Part: the riser between a balance's hanger and its weighing plate. It also holds trim weights.

- Datum: the hanger's seat, z = 0, 21 mm across, with an M5 thread in the middle.
- An M5 bolt with a 15 x 1 mm washer holds the riser from inside. Its 8 mm hexagon stands 40 mm tall.
- The plate's hub, a disc 55 mm across, rests on top at z = 58.7 and is pulled down by a stud into that bolt.
- From z = 2 to 22 the beam surrounds it. Knife stubs come within 15.6 mm of the axis there. On one of the two pans the tip of the beam's zero screw comes within 12.4 mm, between z = 12 and 17.
- Trim: four steel discs, 49.5 mm across and 10 mm high together, above about 30 g of loose shot.
- Load: 2 kg, at worst 76 mm off the axis.
- Splashes and damp are normal.
- 20,000 a year.

A closed vessel that is narrow below and wide above, wanted 20,000 times a year, suits injection moulding. I choose black ABS, which damp does not harm. The shape opens upward all the way, so it leaves a plain two-part mould with no undercut.

The foot matches the 21 mm seat and widens only to about 24 mm where the beam surrounds it, some 4 mm short of the knife stubs and 1.1 mm short of the zero screw. Above the beam it flares to a shoulder at z = 40.5 for the trim discs, and ends in a 55 mm rim under the hub. The discs have 8 mm of height to spare, and the shot lies in the well below them.

Walls are about 2 mm throughout. The worst load tips the cup with 19.6 x 76 = 1,490 N mm, which is about 3 MPa in the tube at the foot. The floor has a 5.3 mm hole for the bolt, and the corners are rounded by 0.5 mm.

CAD program (CadQuery, mm):

```python
"""Cup. Stands on the hanger's seat, which is at z = -14.5 here; the trim discs lie on its shoulder and the plate's hub on its rim."""

import cadquery as cq

YOKE_TOP = -14.5
SEAT_D = 21
PLATE_T = 0.8
PLATE_TOP = 47
HUB_T = 2  # a disc under the plate spans the cup and carries the stud
CUP_TOP = PLATE_TOP - PLATE_T - HUB_T
CUP_D, CUP_WALL, CUP_SHOULDER, CUP_HOLE, CUP_R = 55, 2, 26, 5.3, 0.5  # the cup's top and inside

w, rim, top = CUP_WALL, CUP_D / 2, CUP_TOP


def body(inset):
    """The cup's outline as a solid, drawn in by the inset."""
    seat_r, shoulder_r = SEAT_D / 2 - inset, rim - 0.4 - inset
    shoulder = CUP_SHOULDER - w + inset
    return (
        cq.Workplane("XZ")
        .moveTo(0, YOKE_TOP + inset)
        .lineTo(seat_r, YOKE_TOP + inset)
        .lineTo(11.3 - inset, 2)
        .tangentArcPoint((22 - 0.7 * inset, shoulder), relative=False)
        .lineTo(shoulder_r, shoulder)
        .lineTo(rim - inset, top)
        .lineTo(0, top)
        .close()
        .revolve(360, (0, 0), (0, 1))
        .edges("%CIRCLE")
        .filter(lambda e: min(abs(e.radius() - seat_r), abs(e.radius() - shoulder_r)) < 1e-4)
        .fillet(CUP_R)
    )


cup = body(0).cut(body(w)).faces("<Z").workplane().hole(CUP_HOLE)

result = cup
```
